Cooling air enters a small drone through an opening in each flank. This part screens the right-hand one from inside.

- The opening's corners, as distance back from its front edge and height above its lowest edge, in mm: (0, 0), (3, 0), (10.5, 4), (12.2, 11.5), (7.5, 19), (0, 19). They are rounded.
- The part lies against the wall's inner face, which is slightly curved and leans outward by about 7° toward the top.
- A bulkhead stands 2.1 mm ahead of the front edge.
- The battery slides past 3.5 mm behind the wall's inner face.
- Free area at least 50 mm², for a blower with an 8 mm inlet.
- Stop grass and grit over 1.5 mm.
- Needed: 100,000 a year. Dry outdoor use.

The battery leaves 3.5 mm, so the grille is a single skin 1.1 mm thick. Both its faces follow the wall, and it lies flat against it everywhere. Moulded PC-ABS gives this curved shape and the slots in one shot.

Its outline is the opening's, larger by 0.8 mm at the front, 1.0 at the top and 1.2 elsewhere. That border is the land for glue, and the smaller front margin leaves 1.3 mm to the bulkhead.

Seven slots of 7.6 x 1.2 mm give about 7 × 8.8 = 62 mm². At 1.2 mm wide they stop 1.5 mm grit. Their pitch of 2.3 mm leaves bars of 1.1 mm, as thick as the skin, so they fill. The four slots in the middle are moved back by 0.8 mm, where the opening is widest.

The model, in CadQuery:

```python
"""Right intake grille, in its place in the drone: -x is the drone's right, +y runs to the tail and +z up.
The opening's front edge is at y = -22, and its lowest edge at z = 34.5."""

import math
import cadquery as cq

WALL = 1.0
HULL = [
    (-57, 55.6, 20.4, 57.0, 0.1, 24.6, 54.2, 22.6, 43.0, 20.0, 39.0, 38.0),
    (-48, 60.0, 20.3, 61.9, 0.35, 27.6, 57.4, 23.2, 30.0, 20.2, 26.5, 23.5),
    (-36, 64.6, 20.2, 66.7, 0.35, 28.7, 58.9, 23.3, 19.0, 17.5, 14.0, 10.8),
    (-21, 66.9, 20.0, 69.3, 0.2, 28.9, 58.2, 23.6, 15.5, 15.0, 7.0, 6.2),
    (-6, 66.0, 19.6, 67.2, 0.1, 28.4, 56.5, 23.6, 15.0, 15.0, 5.8, 5.6),
    (10, 63.0, 19.0, 63.2, 0.0, 27.5, 54.0, 23.6, 11.6, 18.6, 5.4, 5.2),
    (22, 59.9, 18.3, 59.8, 0.0, 26.6, 51.8, 23.5, 9.2, 21.0, 4.7, 4.55),
    (36, 56.0, 17.5, 55.6, 0.0, 25.6, 49.2, 23.3, 9.0, 21.2, 4.65, 4.5),
    (62, 48.8, 14.8, 48.3, 0.0, 24.0, 44.0, 23.0, 9.0, 21.2, 4.65, 4.5),
]
INTAKE = [(-22, 53.5), (-14.5, 53.5), (-9.8, 46), (-11.5, 38.5), (-19, 34.5), (-22, 34.5)]
BACKING = 1.7  # from the drone's outer skin to the wall's inner face


def soft(outline, points, cuts):
    """A closed outline on a workplane, through points whose corners are rounded over the lengths in cuts."""
    points = [cq.Vector(*p) for p in points]
    for k, (p, cut) in enumerate(zip(points, cuts)):
        ways = points[k - 1] - p, points[(k + 1) % len(points)] - p
        start, end = [p + w.normalized() * min(cut, 0.47 * w.Length) for w in ways]
        if k:
            outline = outline.lineTo(start.x, start.y)
        outline = outline.bezier([(v.x, v.y) for v in (start, p, end)])
    return outline.close()


def inset(points, by):
    """The corners of a polygon whose sides are moved in by the lengths in by."""
    sides = list(zip(points, points[1:] + points[:1]))
    sense = math.copysign(1, sum(a[0] * b[1] - a[1] * b[0] for a, b in sides))
    normals = [cq.Vector(a[1] - b[1], b[0] - a[0]).normalized() * sense for a, b in sides]
    out = []
    for k, p in enumerate(points):
        m, n, u, v = normals[k - 1], normals[k], by[k - 1], by[k]
        sine = m.cross(n).z
        even = (m + n) * ((u + v) / 2 / (1 + m.dot(n)))
        odd = cq.Vector(m.y + n.y, -m.x - n.x) * ((u - v) / 2 * sine / max(sine * sine, 0.3))
        out.append((p[0] + even.x + odd.x, p[1] + even.y + odd.y))
    return out


def both(half):
    """A half outline at x > 0, with its mirror image."""
    return list(half) + [(-x, y) for x, y in reversed(half) if x]


def fair(rows, count):
    """Rows at even steps of their first number, on curves that pass through the given ones and never overshoot."""
    rates = [[(v - u) / (b[0] - a[0]) for u, v in zip(a, b)] for a, b in zip(rows, rows[1:])]
    slopes = [rates[0], *([2 * p * q / (p + q) if p * q > 0 else 0 for p, q in zip(a, b)] for a, b in zip(rates, rates[1:])), rates[-1]]
    out = []
    for i in range(count):
        s = rows[0][0] + (rows[-1][0] - rows[0][0]) * i / (count - 1)
        k = max(j for j in range(len(rows) - 1) if rows[j][0] <= s + 1e-9)
        h = rows[k + 1][0] - rows[k][0]
        t = (s - rows[k][0]) / h
        out.append([(1 + 2 * t) * (1 - t) ** 2 * a + t * (1 - t) ** 2 * h * p + t * t * (3 - 2 * t) * b + t * t * (t - 1) * h * q
                    for a, b, p, q in zip(rows[k], rows[k + 1], slopes[k], slopes[k + 1])])
    return out


def hull(wall):
    """The room inside the drone's skin, at a depth of wall."""
    sections = []
    for y, deck, rx, rz, sag, sx, sz, fx, fz, bx, bz, keel in fair(HULL, 17):
        half = [(7, deck), (rx - 3.6, deck - 0.3), (rx, rz), ((rx + sx) / 2 - sag, (rz + sz) / 2 - sag), (sx, sz), (fx, fz), (bx, bz), (7, keel)]
        sections.append((y, both(half)))
    cuts = [4, 1.6, 1.5, 2.2, 1.9, 2.2, 2.6, 3.2]
    cuts = [max(c - 0.6 * wall, 0.3) for c in cuts + cuts[::-1]]
    wires = []
    for k, (y, points) in enumerate(sections):
        (a, before), (b, after) = sections[max(k - 1, 0)], sections[min(k + 1, len(sections) - 1)]
        depths = []
        for i in range(len(points)):
            j = (i + 1) % len(points)
            normal = cq.Vector(points[i][1] - points[j][1], points[j][0] - points[i][0]).normalized()
            drift = cq.Vector(*after[i]) + cq.Vector(*after[j]) - cq.Vector(*before[i]) - cq.Vector(*before[j])
            depths.append(wall * math.hypot(1, drift.dot(normal) / (2 * (b - a))))
        wires.append(soft(cq.Workplane("XZ", origin=(0, y, 0)), inset(points, depths), cuts).val())
    return cq.Solid.makeLoft(wires)


def make_intake_grille_left():
    outline = inset(INTAKE, [-1.0, -1.2, -1.2, -1.2, -1.2, -0.8])
    slots = (
        cq.Workplane("YZ", origin=(20, 0, 0))
        .pushPoints([(-17.2 + 0.8 * (1 < k < 6), 37.5 + 2.3 * k) for k in range(7)])
        .slot2D(7.6, 1.2)
        .extrude(12)
    )
    return (
        soft(cq.Workplane("YZ", origin=(20, 0, 0)), outline, [2.5] * len(outline))
        .extrude(12)
        .intersect(cq.Workplane(obj=hull(BACKING)))
        .cut(cq.Workplane(obj=hull(BACKING + WALL + 0.1)))
        .cut(slots)
    )


result = make_intake_grille_left().mirror("YZ")
```
